This part carries 400 A from a pair of turning switch blades to a cartridge fuse. There are three in a unit, so 4,500 a year.

Datum: the point on the moulded base's deck behind the rotor axis, at the pole's mid height; x right, y to the front, z up.

- **Rotor:** 25.4 square, upright, turning 40° about an axis at y 75.
- **Blades:** one above and one below mid height, with round hubs 58 across. Springs press them on this part with about 59 N each. They also close on a fixed contact 6.35 thick, and must stay parallel.
- **Fuse:** its blade, 41.3 wide and 47.6 long, lies along x and ends at x −53.
- **Bolts:** two M8 from behind the deck at x −70, z ±25.5. They must stay put when the fuse's nuts come off.
- **Room:** 56 above and below mid height, to the barriers.

Copper ETP 6.35 thick matches the fixed contact, so the blades stay parallel. One flat blank is laser cut and bent once at a radius of 8, then silver plated for the rubbing joint.

The post runs level to the front and ends in a ring, 58 outside to match the hubs. Its 38 hole passes the rotor, whose corners sweep 35.9, with 1 to spare.

The foot runs left to a pad for the fuse, 57 long and 85 high. The neck between them is 33 × 6.35 = 210 mm², so it runs at 1.9 A/mm². It stops just below the bend, and a 12.5 gap separates pad and post, so the pad stays flat while the post is folded.

The two M8 holes are tapped. The bolts from behind lock the terminal to its base and stand out as studs, so they stay when the fuse is changed. The fuse blade fits between them with about 0.8 each side.

The model, in OpenSCAD:

```openscad
// Hinge terminal.

$fn = 96;

BAR = 6.35;
BAR_BEND = 8;
JAW_W = 32;
POST_H = 75;
PAD_X = -70;
PAD_L = 57;
PAD_W = 80;
PAD_STUD = 25.5;
FOOT_W = 45;
LAP_Z = 28;
HINGE_STUDS = [for (z = [-PAD_STUD, PAD_STUD]) [PAD_X, 0, z]];
HUB_D = 58;

function arc(c, r, from, to, steps = 24) =
    [for (i = [0 : steps])
        let (a = from + (to - from) * i / steps)
        c + r * [cos(a), sin(a)]];

// Round holes along y, to both sides of each point.
module holes(d, points, reach = 8) {
    for (p = points)
        translate(p)
            rotate([90, 0, 0])
                cylinder(d = d, h = 2 * reach, center = true);
}

module block(xs, ys, zs) {
    translate([xs[0], ys[0], zs[0]])
        cube([xs[1] - xs[0], ys[1] - ys[0], zs[1] - zs[0]]);
}

// Sheet folded from the post down into the foot.
module bent() {
    outer = BAR_BEND + BAR;
    c = [outer, BAR / 2 - outer];
    rotate([90, 0, 90])
        linear_extrude(HUB_D, center = true)
            polygon(concat(
                [[POST_H, BAR / 2]],
                arc(c, outer, 90, 180),
                [[0, -FOOT_W], [BAR, -FOOT_W]],
                arc(c, BAR_BEND, 180, 90),
                [[POST_H, -BAR / 2]]
            ));
}

module terminal() {
    difference() {
        union() {
            bent();
            translate([0, POST_H, 0])
                cylinder(d = HUB_D, h = BAR, center = true);
            // runs on into the foot
            block([PAD_X - PAD_L / 2, 0], [0, BAR], [-FOOT_W, JAW_W / 2 - LAP_Z]);
            block([PAD_X - PAD_L / 2, PAD_X + PAD_L / 2], [0, BAR], [-FOOT_W, PAD_W / 2]);
        }
        translate([0, POST_H, 0])
            cylinder(r = 19, h = BAR + 2, center = true);
        holes(8, HINGE_STUDS);
    }
}

terminal();
```
